A 7.8 kg hand-launched drone has a hull in two halves, bonded on the middle plane. This is the left half; 400 are needed a year. In millimetres, x runs aft (the hull begins at 30), y to the right, z up.

- Three boxes drop in from above: battery (124 × 91, centred at x 182), payload (x 254 to 472, 102 wide) and avionics (182 × 102 flange, centred at x 575). Battery and avionics stand at z 194.
- A camera swings out through the belly, x 259 to 446, 104 wide.
- The avionics' heat sink, 116 × 68, centred at x 592, z 242.5, needs outside air on this side.
- The wing rests at z 310, screwed at x 391 and 560, 55.5 from the middle.
- A 10 mm tube rises aft at 10 degrees from x 690, z 166.5. A tail fitting closes the hull at x 1240.
- Soft landing pads are glued under the hull, x 36 to 250 and 455 to 685. Each is hollow, takes the water from the bottom drains above it and has a drain of its own.
- A cowl covers the nose ahead of x 110, above z 269. A fin, 24 thick, stands in the boom from x 990 to 1218, with its foot at z 284.
- A landing puts 80 N m of bending into this half behind the bays.
- Salt water gets in and must leave.
- The maker can't laminate.

Without laminated skins, the half is moulded in rigid foam and its bending goes into bought carbon strips, 10 × 2 mm, foamed into the side wall. Their beds lie at z 203 to 213 and 272 to 282, so the heat sink's window fits between them and neither strip is broken. With 69 mm between strips, 80 N m gives 1,160 N in each, or 58 MPa.

The wall is 6 to 8 mm beside the payload and avionics, and 7 mm round the boom. A square bed beside the belly opening takes a 5 mm carbon tube, because the opening removes the floor there.

The window is 108 × 59 mm and flares outward by 12 mm at its front and rear, which opens it to the airstream. All bays open to the middle plane, so a core can form them. Channels under the boxes lead water to 5 mm drains in the side and bottom.

CAD program (CadQuery, mm):

```python
"""Hull port."""

import math
import cadquery as cq

HULL_ROWS = [
    (30, 33, 235, 301, 32, 32), (36, 41, 219, 306, 32, 36), (50, 49, 190, 311, 28, 43), (75, 55, 150, 317, 22, 49),
    (110, 59, 109, 322, 16, 50), (150, 60, 93, 323, 14, 46), (200, 60, 100, 323, 14, 36), (255, 60, 118, 323, 14, 22),
    (350, 60, 112, 318, 12, 24), (455, 60, 94, 314, 11, 40), (510, 60, 94, 313, 11, 45), (570, 60, 108, 313, 11, 45),
    (640, 59, 135, 312, 11, 40), (715, 55, 162, 311, 11, 32), (850, 46, 186, 305, 11, 28), (1000, 35, 212, 298, 10, 22),
    (1120, 27, 233, 294, 9, 17), (1240, 18, 253, 290, 8, 12)]
NOSE_ROOM_ROWS = [(29, 29.5, 238.5, 297.5, 29, 29), (31, 29.5, 238.5, 297.5, 29, 29), (50, 34, 222, 300, 20, 24), (80, 44, 202, 306, 16, 20), (110, 47, 200, 310, 12, 12)]
DUCT_HALF, DUCT_RAMP = 24, [(96, 208), (96, 201), (116, 183)]  # cooling air leaves under the battery
NOSE_X, BOOM_END, HULL_HALF, HULL_TOP = 30, 1240, 60, 323
SILL_Z, SEAM_Z, SADDLE_Z = 140, 170, 310
FRONT_PAD_LINE = [(20, 220), (47, 220), (66, 193), (85, 178), (93, 190), (145, 177), (250, 177)]
REAR_PAD_LINE = [(455, 178), (600, 162), (668, 161), (706, 142)]
PAD_HOLLOWS = {"front": ((106, 240), 150), "rear": ((465, 600), 485)}
PAD_HALF = 49
BATTERY_BAY, PAYLOAD_BAY, AVIONICS_BAY, REAR_POCKET = (118, 246), (253, 473), (481, 668), (668, 702)
BATTERY_BAY_HALF, BAY_HALF, POCKET_HALF, POCKET_Z = 47, 52, 42, 262
FLOOR_Z, CHANNEL_Z, STEP_Z = 194, 183, 286
OPENING = (259, 446)  # the gimbal passes here
CHANNELS = [(126, 136), (226, 236), (473, 506), (560, 570)]
DRAIN_D, BOOM_WALL, BOOM_START = 5, 7, 686
BOTTOM_DRAINS, BOTTOM_DRAIN_Y = (131, 565, BOOM_START + 3.5), 24  # the last pair is at the low point of the boom
SIDE_DRAINS = [(231, 186), (490, 186), (690, 199)]
SINK_WINDOW, SINK_WINDOW_Z, SINK_RAMP = (538, 646), (213, 272), 12
LONGERON_T, LONGERON_H, LONGERON_START = 2, 10, 150  # carbon strips in the side walls, along the upper and lower edge of the sink's window
LONGERONS = {"upper": (SINK_WINDOW_Z[1], 1075), "lower": (SINK_WINDOW_Z[0] - LONGERON_H, 850)}  # z of the underside, x of the end: under the fin; past the keel tube's start
LONGERON_KNEE, LONGERON_BEND, BOOM_TAPER = 644, 900, 4  # x and radius of the curve in which they follow the boom, and its angle
SILL_BAR, SILL_BAR_X, SILL_BAR_Z = 5, (252, 452), 146.5  # square carbon tubes beside the gimbal's opening
KEEL_START, KEEL_RISE, KEEL_L, KEEL_TUBE_D, AFT_LEAD_T = (690, 0, 166.5), 10, 586, 10, 2  # the keel tube rises at this angle into the tail block
FLOOR_T = 3
GUIDE_H = (12, 30)
SEAT_Z = (178, 204)
SEAT_HALF = 48.5
SEAT_T = 4
GROOVE = [(690, 288), (1100, 275)]  # tail lead, port side
COWL = (NOSE_X, 110)
COWL_Z = 269
TABS = [(114, HULL_TOP, 0), (249.5, HULL_TOP, 90), (477, 303.5, 90)]  # x, seat, angle when locked
POST_HALF = 12
POST_H = 22
SPAR_Z = 322
ROOT = (HULL_HALF, 278, SPAR_Z, 346, 38, 12)
EDGE_T = 3  # blunt trailing edges
SADDLE_FOOT = LONGERONS["upper"][0] + LONGERON_H  # the hard points of the wing screws are bonded to the upper longerons
WING_SCREWS = [(391, 38.5, 45), (560, 18.5, 25)]
FIN_ROWS = [(284, 990, 1304, 24), (300, 990, 1304, 24), (320, 1012, 1300, 23.5), (358, 1035, 1293, 22), (548, 1112, 1256, 13.5), (568, 1126, 1252, 12), (575, 1146, 1250, 9)]
RUDDER_X = 1220
RUDDER_GAP = 1.5
FIN_FOOT, FIN_RAKE, FIN_SPAR_X, FIN_SPAR_Z, FIN_SPAR_D = FIN_ROWS[0][0], 17, 1066, (241, 530), 8  # x at the foot; the spar runs on down to the keel
FIN_FLOOR, FIN_FLOOR_T, FIN_FRAME, FIN_SEAT, LIMBER_H = (984, 1078), 8, (-9, 13), (1140, 1180), 3.5  # in the boom: the socket's floor, a frame about the spar and a rear seat
PITOT_AHEAD = 14
PITOT_STUB_Z = 266
HOSE_D = 4
TAIL_Z = 271
RUDDER_SERVO, TAIL_SERVO = (1162, -2.5, 332), (1102, -5, 262)  # underside of the ears, on the output's axis
SERVO_HALF = 7.5
SERVO_DOWN = 17
POWER_PLUG_Y = 34
POWER_SEAT = (74, 18)
SIGNAL_SEAT = (64, 16)
AVIONICS_X = 575
AVIONICS_PLUG_X = -71
PAYLOAD_PLUG_X, PAYLOAD_TOP = 461, 303.5


def about(middle, size):
    return middle - size / 2, middle + size / 2


def both(half):
    return -half, half


def block(x, y, z, r=0):
    """A block between these limits, with its upright edges rounded."""
    body = cq.Workplane("XY", origin=(min(x), min(y), min(z))).box(
        abs(x[1] - x[0]), abs(y[1] - y[0]), abs(z[1] - z[0]), centered=False)
    return body.edges("|Z").fillet(r) if r else body


def rod(a, b, d):
    way = cq.Vector(b) - cq.Vector(a)
    return cq.Workplane(obj=cq.Solid.makeCylinder(d / 2, way.Length, cq.Vector(a), way))


def across(profile, half):
    """An (x, z) profile drawn across the hull, this far to both sides."""
    return cq.Workplane("XZ", origin=(0, half, 0)).polyline(profile).close().extrude(2 * half)


def smooth(rows, x):
    """The row at x, on curves through the given rows that never overshoot them."""
    rates = [[(v - u) / (b[0] - a[0]) for u, v in zip(a, b)] for a, b in zip(rows, rows[1:])]
    slopes = [rates[0], *([2 * p * q / (p + q) if p * q > 0 else 0 for p, q in zip(a, b)] for a, b in zip(rates, rates[1:])), rates[-1]]
    k = max(0, min(sum(row[0] <= x for row in rows) - 1, len(rows) - 2))
    h = rows[k + 1][0] - rows[k][0]
    t = (x - rows[k][0]) / h
    return [(1 + 2 * t) * (1 - t) ** 2 * a + t * (1 - t) ** 2 * h * p + t * t * (3 - 2 * t) * b + t * t * (t - 1) * h * q
            for a, b, p, q in zip(rows[k], rows[k + 1], slopes[k], slopes[k + 1])]


def hull_section(x, half, bottom, top, r_top, r_bottom, wall=0):
    """Flat sides, top and bottom with blended corners."""
    half, bottom, top = half - wall, bottom + wall, top - wall
    r_top, r_bottom = max(r_top - wall, 2), max(r_bottom - wall, 2)
    pull_top, pull_bottom = 0.45 * r_top, 0.45 * r_bottom
    return (
        cq.Workplane("YZ", origin=(x, 0, 0))
        .moveTo(-half, bottom + r_bottom)
        .bezier([(-half, bottom + pull_bottom), (pull_bottom - half, bottom), (r_bottom - half, bottom)], includeCurrent=True)
        .lineTo(half - r_bottom, bottom)
        .bezier([(half - pull_bottom, bottom), (half, bottom + pull_bottom), (half, bottom + r_bottom)], includeCurrent=True)
        .lineTo(half, top - r_top)
        .bezier([(half, top - pull_top), (half - pull_top, top), (half - r_top, top)], includeCurrent=True)
        .lineTo(r_top - half, top)
        .bezier([(pull_top - half, top), (-half, top - pull_top), (-half, top - r_top)], includeCurrent=True)
        .close()
        .val()
    )


def hull_loft(start, end, wall=0):
    """The hull's body between two stations, or the room a wall inside it."""
    given = [start, *(row[0] for row in HULL_ROWS if start + 2 < row[0] < end - 2), end]
    xs = sorted(given + [(a + b) / 2 for a, b in zip(given, given[1:])]) if end - start > 150 else [start + (end - start) * k / 30 for k in range(31)]
    return cq.Workplane(obj=cq.Solid.makeLoft([hull_section(x, *smooth(HULL_ROWS, x)[1:], wall) for x in xs]))


NOSE_END = HULL_ROWS[5][0]


def pad_zone(line):
    """All that lies under a pad's upper edge."""
    return across(line + [(line[-1][0], 60), (line[0][0], 60)], 120)


def keel(end, line):
    """The tenon under the hull that locates a pad."""
    x = PAD_HOLLOWS[end][0]
    return block((x[0] + 1, x[1] - 1), both(PAD_HALF - 1), (FLOOR_Z, min(z for _, z in line[:2] + line[-1:] if z > 160) - 4), r=12)


def nose_room():
    return cq.Workplane(obj=cq.Solid.makeLoft([hull_section(*row) for row in NOSE_ROOM_ROWS], True))


def longeron(level):
    """The port strip, sprung into the mould: flush with the inside of the bays, where the core holds it, then along the boom's wall."""
    y, end = -(BAY_HALF + LONGERON_T / 2), LONGERONS[level][1]
    z = LONGERONS[level][0] + LONGERON_H / 2
    taper = math.radians(BOOM_TAPER)
    reach = LONGERON_BEND * math.tan(taper / 2)
    path = (
        cq.Workplane("XY", origin=(0, 0, z))
        .moveTo(LONGERON_START, y)
        .lineTo(LONGERON_KNEE - reach, y)
        .tangentArcPoint((LONGERON_KNEE + reach * math.cos(taper), y + reach * math.sin(taper)), relative=False)
        .lineTo(end, y + (end - LONGERON_KNEE) * math.tan(taper))
        .wire()
    )
    return cq.Workplane("YZ", origin=(LONGERON_START, y, z)).rect(LONGERON_T, LONGERON_H).sweep(path)


def longeron_beds():
    sill = block(SILL_BAR_X, (-BAY_HALF, -BAY_HALF - SILL_BAR), about(SILL_BAR_Z, SILL_BAR))
    return [*(longeron(level) for level in LONGERONS), sill]


KEEL_WAY = cq.Vector(math.cos(math.radians(KEEL_RISE)), 0, math.sin(math.radians(KEEL_RISE)))


def keel_z(x):
    return KEEL_START[2] + (x - KEEL_START[0]) * math.tan(math.radians(KEEL_RISE))


def keel_bed():
    return rod(KEEL_START, cq.Vector(KEEL_START) + KEEL_WAY * KEEL_L, KEEL_TUBE_D + 0.2)


def raked(z, aft=0):
    """The point at this height on the fin's spar, or on a line beside it."""
    return FIN_SPAR_X + aft + (z - FIN_FOOT) * math.tan(math.radians(FIN_RAKE)), 0, z


def fin_bed():
    """Stays solid in the boom: the floor of the fin's socket, a frame from wall to wall round the spar, and a seat behind the servo. Water and a lead pass under the frame."""
    feet = [raked(FIN_SPAR_Z[0] - 8, aft)[0] for aft in FIN_FRAME]
    frame = [(x, keel_z(x) + LIMBER_H) for x in feet] + [raked(FIN_FOOT - 4, aft)[::2] for aft in FIN_FRAME[::-1]]
    return [block(FIN_FLOOR, both(60), (FIN_FOOT - FIN_FLOOR_T, 340)), across(frame, 60), block(FIN_SEAT, (0, -40), (200, 340))]


def tail_groove():
    sections = []
    for x, z in GROOVE:
        y = 3.5 - smooth(HULL_ROWS, x)[1]
        corners = [(-90, z - 2.5), (y, z - 2.5), (y, z + 2.5), (-90, z + 2.5)]
        sections.append(cq.Wire.makePolygon([cq.Vector(x, *corner) for corner in corners], close=True))
    return cq.Workplane(obj=cq.Solid.makeLoft(sections, True))


def hull_skin():
    belly = (FRONT_PAD_LINE[-1][0], REAR_PAD_LINE[0][0])
    x, chord = ROOT[1], ROOT[3]
    saddle = [(x - 2, 340), (x - 2, 319), (x + 8, 315.5), (x + 24, 313), (x + 50, 311), (x + 85, SADDLE_Z - 0.2), (x + chord + 1, SADDLE_Z - 0.2), (x + chord + 8, 340)]
    x, z = SINK_WINDOW, SINK_WINDOW_Z
    flare = [(x[0], -BAY_HALF + 2), (x[0], -BAY_HALF - 2), (x[0] - SINK_RAMP, -HULL_HALF - 1), (x[1] + SINK_RAMP, -HULL_HALF - 1), (x[1], -BAY_HALF - 2), (x[1], -BAY_HALF + 2)]
    skin = (
        hull_loft(NOSE_X, NOSE_END)
        .union(hull_loft(NOSE_END, BOOM_END))
        .cut(pad_zone(FRONT_PAD_LINE).cut(keel("front", FRONT_PAD_LINE)))
        .cut(pad_zone(REAR_PAD_LINE).cut(keel("rear", REAR_PAD_LINE)))
        .cut(block(belly, both(90), (60, SILL_Z)))
        .cut(block(belly, (1 - HULL_HALF, -90), about(SEAM_Z, 1.6)))  # seam over the sill
        .cut(across(saddle, 90))
        .cut(block((0, COWL[1]), both(90), (COWL_Z, 340)))
        .cut(cq.Workplane("XZ", origin=(0, 90, 0)).pushPoints(SIDE_DRAINS).circle(DRAIN_D / 2).extrude(180))
        .cut(cq.Workplane("XY", origin=(0, 0, z[0])).polyline(flare).close().extrude(z[1] - z[0]))
        .cut(tail_groove())
    )
    for (x, z), y in zip(GROOVE, (-POCKET_HALF + 4, -12)):
        skin = skin.cut(block(about(x, 20), (-90, y), about(z, 8)))
    return skin


def hull_rooms():
    """Bays, channels and pockets; each opens to the middle plane"""
    x, y, z = TAIL_SERVO
    boom = (
        hull_loft(BOOM_START, BOOM_END + 1, BOOM_WALL)
        .cut(block((BOOM_START - 1, REAR_POCKET[1] + 6), both(90), (POCKET_Z - 6, 340)))
        .cut(block(about(x + 9, 60), (0, -40), (200, z - SERVO_HALF - 1.8)))  # shelf under the servo
    )
    for bed in fin_bed():
        boom = boom.cut(bed)
    servo = block(about(x + 9, 52.4), (1, y - SERVO_DOWN - 0.3), (z - SERVO_HALF - 1.8, z + SERVO_HALF + 2))
    top = (FLOOR_Z, 340)
    return [
        nose_room(), boom, servo, keel_bed(),
        block(BATTERY_BAY, both(BATTERY_BAY_HALF), top, r=5),
        block((BATTERY_BAY[0] - 1, BATTERY_BAY[1] + 1), both(BATTERY_BAY_HALF + 1), (FLOOR_Z - FLOOR_T, FLOOR_Z + GUIDE_H[1]), r=5),  # battery tray
        across([*DUCT_RAMP, (OPENING[0] + 1, CHANNEL_Z), (OPENING[0] + 1, FLOOR_Z), (BATTERY_BAY[0] + 4, FLOOR_Z), (BATTERY_BAY[0] + 4, DUCT_RAMP[0][1])], DUCT_HALF),
        block((CHANNELS[0][0] + 1, CHANNELS[1][1] - 1), (-6, POWER_PLUG_Y + POWER_SEAT[1] / 2 + 0.1), (CHANNEL_Z, FLOOR_Z + 1)),  # battery plug
        *(block(x, both(BATTERY_BAY_HALF - 1), (CHANNEL_Z, FLOOR_Z + 1)) for x in CHANNELS),
        block((PAYLOAD_BAY[0], OPENING[1]), both(BAY_HALF), (FLOOR_Z, STEP_Z + 1), r=3),
        block(PAYLOAD_BAY, both(BAY_HALF), (STEP_Z, 340), r=3),
        block(OPENING, both(BAY_HALF), (SILL_Z - 5, FLOOR_Z + 1), r=3),
        block((PAYLOAD_BAY[0], OPENING[0] + 1), both(SEAT_HALF + 0.1), (SEAT_Z[0], FLOOR_Z + 1)),  # front seat
        block((CHANNELS[1][0], OPENING[1] + 16), (-1, BAY_HALF + AFT_LEAD_T + 0.3), (CHANNEL_Z, FLOOR_Z)),  # flat aft lead, in the starboard wall
        block((OPENING[1] + 6, PAYLOAD_BAY[1] + 0.5), both(BATTERY_BAY_HALF - 1), (CHANNEL_Z, STEP_Z - 10)),  # connector enclosure
        block((OPENING[1] - 4, PAYLOAD_BAY[1]), both(BAY_HALF), (STEP_Z - SEAT_T, STEP_Z + 1), r=3),  # rear seat
        block(about(PAYLOAD_PLUG_X, SIGNAL_SEAT[1] + 0.2), both(BATTERY_BAY_HALF - 1), (STEP_Z - 11, STEP_Z + 1)),
        block(AVIONICS_BAY, both(BAY_HALF), (FLOOR_Z - FLOOR_T, 340), r=4),
        block(about(TABS[2][0], 24), both(BAY_HALF - 5), (PAYLOAD_TOP - 0.1, 340)),
        block((CHANNELS[2][1] - 1, AVIONICS_X + AVIONICS_PLUG_X + SIGNAL_SEAT[1] / 2 + 0.1), both(SIGNAL_SEAT[0] / 2 + 0.1), (CHANNEL_Z, FLOOR_Z + 1)),
        across([(CHANNELS[3][1] - 1, FLOOR_Z - 6), (AVIONICS_BAY[1] - 30, FLOOR_Z + 1), (CHANNELS[3][1] - 1, FLOOR_Z + 1)], 12),  # slope to the rear channel
        block((REAR_POCKET[0] - 6, REAR_POCKET[1]), both(POCKET_HALF), (POCKET_Z, 340), r=4),
        block((REAR_POCKET[1] - 2, REAR_POCKET[1] + 10), both(16), (POCKET_Z + 6, POCKET_Z + 32)),
        *(block(about(x, 10), both(POST_HALF + 0.1), (z - POST_H, 340)) for x, z, _ in TABS),
        *(block(about(x, 50.2), both(BAY_HALF + 2), (SADDLE_FOOT, 340)) for x, _, _ in WING_SCREWS),
        *(block(about(x, 24.2), both(HULL_HALF + 5), (SADDLE_Z - 10, 340)) for x, _, _ in WING_SCREWS),
        block(about(RUDDER_SERVO[0] - 41, 9), both(6), (TAIL_Z, 300)),  # rudder lead
        rod(raked(FIN_SPAR_Z[0]), raked(FIN_FOOT + 3), FIN_SPAR_D + 0.2),
        rod(raked(PITOT_STUB_Z, -PITOT_AHEAD), raked(FIN_FOOT + 3, -PITOT_AHEAD), HOSE_D + 2),  # pitot tube and its hose
        fin_socket()]


def bottom_drains():
    return (
        cq.Workplane("XY", origin=(0, 0, SILL_Z))
        .pushPoints([(x, -BOTTOM_DRAIN_Y) for x in BOTTOM_DRAINS])
        .circle(DRAIN_D / 2)
        .extrude(CHANNEL_Z + 1 - SILL_Z)
    )


def tail_section(lead, trail, thick, z):
    """A symmetrical NACA section with a blunt edge."""
    shares = [(k / 10) ** 2 for k in range(11)]
    half = lambda s: 5 * (thick - 0.5) * (0.2969 * s ** 0.5 - 0.126 * s - 0.3516 * s ** 2 + 0.2843 * s ** 3 - 0.1036 * s ** 4) + s * EDGE_T / 2
    one, other = ([(lead + s * (trail - lead), way * half(s)) for s in shares] for way in (-1, 1))
    steps = list(range(len(shares)))
    return (
        cq.Workplane("XY", origin=(0, 0, z))
        .spline(one, parameters=steps)
        .lineTo(*other[-1])
        .spline(other[::-1], parameters=steps)
        .close()
    )


def fin_socket():
    z, lead, trail, thick = FIN_ROWS[0]
    socket = tail_section(lead - 0.3, trail, thick + 0.3, z).extrude(30)
    return socket.cut(block((RUDDER_X - RUDDER_GAP + 0.2, trail + 9), both(30), (z - 1, z + 31)))


half = hull_skin().cut(block((0, BOOM_END + 9), (0, 99), (0, 400)))
hollows = [*hull_rooms(), bottom_drains(), *longeron_beds()]

result = cq.Workplane(obj=half.val().cut(*(hollow.val() for hollow in hollows)).clean())
```
